At the fingertip, an air bellows ends in a closed knob that must be anchored to the glove. Datum: the middle of the shoe, x toward the fingertip, with the bellows' axis 13 mm above the cloth.

The bellows is 13.6 mm in diameter from x = -3.5, has an 11 mm waist from 1.4 to 2.9, and a 15 mm knob ending at 6.5. Its folds start at x = -4. The shoe is 16.2 mm wide from -4 to 4, with an outward pocket in each side 5.8 mm long, 0.85 mm deep and 2.25 mm high from the cloth. Its 14.4 mm wide saddle rises to 9.5 mm; its 1.2 mm toe runs to x = 9, 10 mm wide there. The cloth ends at 17.

Pressure pushes the bellows outward with 34 N; suction can pull it back with 19 N. It is fitted from above, last. 150,000 a year.

The push acts 13 mm above the cloth, so the cap has to hold the bellows along its axis and also resist tipping. I mould it in PA6, since it must snap on.

A bulkhead 1.3 mm thick drops over the waist through an 11.3 mm slot that is open at the sole. It takes the push on one face and the knob's pull on the other. It stops 4.5 mm below the axis, so the legs below stay free to spring. Their lips catch the shoe by 0.75 mm.

Against tipping, two keels 0.9 mm thick stand on the toe from x = 6.8 onward. The lift at the lips is then about 34 × 13 / 8 = 55 N. Seven ribs round the room keep the land round and in line.

The cap is 15 mm long, with a domed end at x = 11. A slide through the sole forms the chamber round the knob.

CAD program (FreeCAD, mm):

```python
"""Tip cap. Holds the closed end of the bellows; the mould line runs over its crown and down its end.
The origin lies on the bellows' axis above the middle of the shoe, and z points down to the cloth.
A holder is the like clip between the folds, whose arch and lips the cap shares."""

import math
import FreeCAD as App
import Part
from FreeCAD import Vector

CUFF_R = 6.6  # outside the roots of the bellows' folds
HOLDER_R = 9.5
HOLDER_LENGTH = 8
FOOT = 13  # from the axis to the cloth
FOOT_BED = 0.15  # the foot beds into the cloth
FLUTES = 21
FLUTE_DEPTH = 0.3
ROOM_R = 8.2  # inside a holder
SNAP_PLAY = 0.1  # between a holder and its shoe or the bellows
SEAT_RIB, SEAT_RIB_PITCH = 0.8, 30  # ribs round a holder's crown bear on the bellows' land: their width, and the angle between them
CAP_RIBS = 7
LEAD_IN = 0.3
SEAT_D = 12.2
SPIGOT_D = 12.6
LAND_R = CUFF_R + (SPIGOT_D - SEAT_D) / 2  # outside the bellows' plain land
SHOE_FLOOR = 1.2
SHOE_HALF = ROOM_R - SNAP_PLAY
FLOOR_Z = FOOT - SHOE_FLOOR
TOE_END = 9
LIP_END, LIP_H, CATCH, CATCH_RAKE = 2.8, 2, 0.75, 0.15  # a holder's lips: half length, height, how far they catch, and their hook
CATCH_ROOM = 0.25  # over a lip in its pocket, so that its hook gets past the rail's edge
BULKHEAD, BUTTON_D = 1.3, 8
KEEL_Y, KEEL_START, KEEL_T = 4, 6.8, 0.9
TIP_WAIST_D = 11
CHAMBER_R = 90  # the sweep of the end wall inside a cap
CAP_LENGTH = 15
CAP_END = CAP_LENGTH - HOLDER_LENGTH / 2
CAP_END_R = 7.4
CAP_DOME_R, CAP_DOME_Z = 50, 7
MOULD_LINE = (0.6, 0.15)
DRAFT = 1
PLAY = 0.3  # of the slot over the bellows' waist, across both sides


def polygon(points):
    """A closed wire through the points."""
    return Part.makePolygon([*points, points[0]])


def domed_plate(outline, half, centre_x, centre_z, radius):
    """An upright plate along the middle, half as thick to each side, with its (x, z) outline kept within a circle."""
    face = Part.Face(polygon([Vector(x, -half, z) for x, z in outline]))
    disc = Part.makeCylinder(radius, 2 * half, Vector(centre_x, -half, centre_z), Vector(0, 1, 0))
    return face.extrude(Vector(0, 2 * half, 0)).common(disc)


def arch_section(x, radius, foot):
    """A holder's fluted arch across x, standing on its foot."""
    run = 2 * foot + math.pi * radius

    def rim(share, inset):
        s = share * run - foot
        turn = min(max(s / radius, 0), math.pi)
        r = radius - inset
        return Vector(x, r * math.cos(turn), -r * math.sin(turn) + max(-s, s - math.pi * radius, 0))

    flutes = [Part.Arc(rim(k / FLUTES, FLUTE_DEPTH), rim((k + 0.5) / FLUTES, 0), rim((k + 1) / FLUTES, FLUTE_DEPTH)).toShape() for k in range(FLUTES)]
    return Part.Wire([*flutes, Part.LineSegment(rim(1, FLUTE_DEPTH), rim(0, FLUTE_DEPTH)).toShape()])


def lean(run):
    return run * math.tan(math.radians(0.7 * DRAFT))


def arch_at(run):
    """The arch so far along from the holder's rear face, with its draft."""
    return arch_section(run - HOLDER_LENGTH / 2, HOLDER_R - lean(run), FOOT + FOOT_BED - lean(run))


def room_section(x, radius, splay=0):
    """The room inside a holder across x: round at the crown, open at the sole."""
    sole = FOOT + 1
    legs = Part.makePolygon([Vector(x, radius, 0), Vector(x, radius + splay, sole), Vector(x, -radius - splay, sole), Vector(x, -radius, 0)])
    crown = Part.Arc(Vector(x, -radius, 0), Vector(x, 0, -radius), Vector(x, radius, 0)).toShape()
    return Part.Wire([*legs.Edges, crown])


def cuff_room(start, end, ribs):
    """The room for the bellows' land from the cap's rear face inward, between ribs that keep it round and in line."""
    inset = lean(abs(end - start))

    def rib(x, more):
        half, crest = SEAT_RIB / 2 + more, -LAND_R - SNAP_PLAY - inset + more
        return polygon([Vector(x, -half, crest), Vector(x, half, crest), Vector(x, half, -HOLDER_R), Vector(x, -half, -HOLDER_R)])

    room = Part.makeLoft([room_section(start, ROOM_R + inset), room_section(end, ROOM_R)], True, True)
    bar = Part.makeLoft([rib(start, 0), rib(end, inset)], True, True)
    for k in range(ribs):
        turn = (k - ribs // 2) * SEAT_RIB_PITCH
        room = room.cut(bar.rotated(Vector(0, 0, 0), Vector(1, 0, 0), turn))
    return room


def catch_section(play, sole):
    """Across a holder's lip, or with play across the pocket for it in a shoe. Its top is raked, so that a pull draws it in."""
    inner, outer, top = SHOE_HALF - CATCH - play, ROOM_R + 0.2, FOOT - LIP_H - (CATCH_ROOM if play else 0)
    nose = [(inner, sole)] if play else [(inner + LEAD_IN, sole), (inner, sole - LEAD_IN)]
    return [(inner, top - CATCH_RAKE), (outer, top), (outer, sole), *nose]


def catches(play=0, sole=FOOT):
    half = LIP_END + play
    face = Part.Face(polygon([Vector(-half, y, z) for y, z in catch_section(play, sole)]))
    lip = face.extrude(Vector(2 * half, 0, 0))
    return lip.fuse(lip.mirror(Vector(0, 0, 0), Vector(0, 1, 0)))


def cap_chamber():
    """The room in a cap beyond its bulkhead, open at the sole, with two keels that stand on the shoe's toe."""
    splay, wall = lean(FOOT + 1), HOLDER_R - ROOM_R + SNAP_PLAY
    chamber = Part.makeLoft([room_section(x, r - wall, splay) for x, r in ((0, HOLDER_R), (HOLDER_LENGTH / 2, HOLDER_R), (CAP_END, CAP_END_R))], True, True)
    outline = [(LIP_END - splay / 2, FOOT + 1), (CAP_END, FOOT + 1), (CAP_END, -HOLDER_R), (LIP_END + splay, -HOLDER_R)]
    chamber = chamber.common(domed_plate(outline, HOLDER_R, TOE_END + 0.4 - CHAMBER_R, FOOT + 2, CHAMBER_R))

    def keel_section(y, depth):
        more = depth * math.tan(math.radians(DRAFT / 2))
        x1, x2, half, z = KEEL_START - more, CAP_END + more, KEEL_T / 2 + more, FLOOR_Z - depth
        return polygon([Vector(x1, y - half, z), Vector(x2, y - half, z), Vector(x2, y + half, z), Vector(x1, y + half, z)])

    for y in (-KEEL_Y, KEEL_Y):
        chamber = chamber.cut(Part.makeLoft([keel_section(y, 0), keel_section(y, 2 * FOOT)], True, True))
    return chamber


def slot_section(x, width):
    """A slot across x from the axis out through the sole."""
    return room_section(x, width / 2, lean(FOOT + 1))


waist = TIP_WAIST_D
mould_line = True

rear, shoulder = -HOLDER_LENGTH / 2, HOLDER_LENGTH / 2
width, height = MOULD_LINE
cap = Part.makeLoft([arch_at(0), arch_at(HOLDER_LENGTH), arch_section(CAP_END + height, CAP_END_R, FOOT - 0.05)], True, True)
# the downward axis keeps the sphere's seam off the cap's end
cap = cap.common(Part.makeSphere(CAP_DOME_R, Vector(CAP_END - CAP_DOME_R, 0, CAP_DOME_Z), Vector(0, 0, -1)))
if mould_line:
    outline = [(rear, -HOLDER_R - height), (shoulder, lean(HOLDER_LENGTH) - HOLDER_R - height), (CAP_END + height, -CAP_END_R - height), (CAP_END + height, FOOT - 1),
               (rear, FOOT - 1)]
    cap = cap.fuse(domed_plate(outline, width / 2, CAP_END - CAP_DOME_R, CAP_DOME_Z, CAP_DOME_R + height)).removeSplitter()
cap = cap.cut(cuff_room(rear, LIP_END - BULKHEAD, CAP_RIBS))
cap = cap.cut(cap_chamber())
cap = cap.cut(Part.makeBox(BULKHEAD + 2 * LEAD_IN, 2 * ROOM_R, FOOT, Vector(LIP_END - BULKHEAD, -ROOM_R, BUTTON_D / 2 + 0.5)))
cap = cap.cut(Part.Face(slot_section(0, waist + PLAY)).extrude(Vector(LIP_END + 1, 0, 0)))
cap = cap.fuse(catches()).removeSplitter()

result = cap
Part.show(result)
```
